A drone's arm folds on this pin, and a dealer has to take it out with a hex key from one side. Measure along it from the middle of the hinge eye, positive towards the key. The far cheek starts at -9 with a 5 mm bore, whose floor at -11 is the pin's stop; an M4 thread runs on from there to about -16.5, and a rib of the body stands at -18. The near cheek, from +9.6, has a 7 mm bore, and the body's wall beyond it has a 7.6 mm hole and an outer face between +26 and +28. Two flanged bushes with 5 mm bores turn on the pin. Their outer faces must be held at -9 and +9, against disc springs pushing with 720 N. Thrust adds 356 N across the pin. It works outdoors, and 6,000 are needed a year.

The pin has to be bearing, spacer and screw in one, so it is a stepped turned part. Stainless 303 resists rain and cuts freely.

A 4.97 mm journal runs from -11 to +9. Its end seats on the floor of the far bore, which fixes the step at +9, and so the springs' load, whatever the tightening torque. The 6.97 mm shank then fills the near cheek and runs to +27, where the key can reach it through the wall.

Beside the M4 thread is a 3 mm relief, 1.3 mm wide, so that the thread can be cut fully and the journal seats flat. It is the weakest place: 720 N over 7.1 mm² is 102 MPa, before tightening adds its share. Across the pin, 178 N acting 5.5 mm from the middle of the far bore bends the journal to about 80 MPa. The drive is a 3 mm hexagon, 3 mm deep, broached over a drilled hole.

The model, in CadQuery:

```python
"""Hinge pin. It screws into the far cheek until its journal seats; z = 0 is the middle of the arm."""

import math

import cadquery as cq

LEAD_IN = 0.3
PIN_SHANK_D = 7
PIN_END = 27
PIN_D, PIN_PLAY, PIN_SEAT, PIN_TIP, PIN_THREAD = 5, 0.03, -11, -17.5, 4  # along the pin, from the arm's middle
PIN_RELIEF_D, PIN_RELIEF_W, PIN_KEY, PIN_KEY_DEEP = 3, 1.3, 3, 3
CHEEK_Y = 9

shank, journal, screw_r, relief = (PIN_SHANK_D - PIN_PLAY) / 2, (PIN_D - PIN_PLAY) / 2, PIN_THREAD / 2, PIN_SEAT - PIN_RELIEF_W
pin = (
    cq.Workplane("XZ")
    .polyline([
        (0, PIN_TIP), (screw_r - 0.5, PIN_TIP), (screw_r, PIN_TIP + 0.5), (screw_r, relief),
        (PIN_RELIEF_D / 2, relief), (PIN_RELIEF_D / 2, PIN_SEAT), (journal - 0.15, PIN_SEAT),
        (journal, PIN_SEAT + LEAD_IN), (journal, CHEEK_Y), (shank - 0.15, CHEEK_Y),
        (shank, CHEEK_Y + LEAD_IN), (shank, PIN_END - 0.5), (shank - 0.5, PIN_END), (0, PIN_END),
    ])
    .close()
    .revolve(360, (0, 0), (0, 1))
)

end = cq.Workplane("XY", origin=(0, 0, PIN_END))
pin = pin.cut(end.polygon(6, PIN_KEY / math.cos(math.pi / 6)).extrude(-PIN_KEY_DEEP))
pin = pin.cut(end.circle(PIN_KEY / 2).extrude(-(PIN_KEY_DEEP + 1)))

result = pin
```
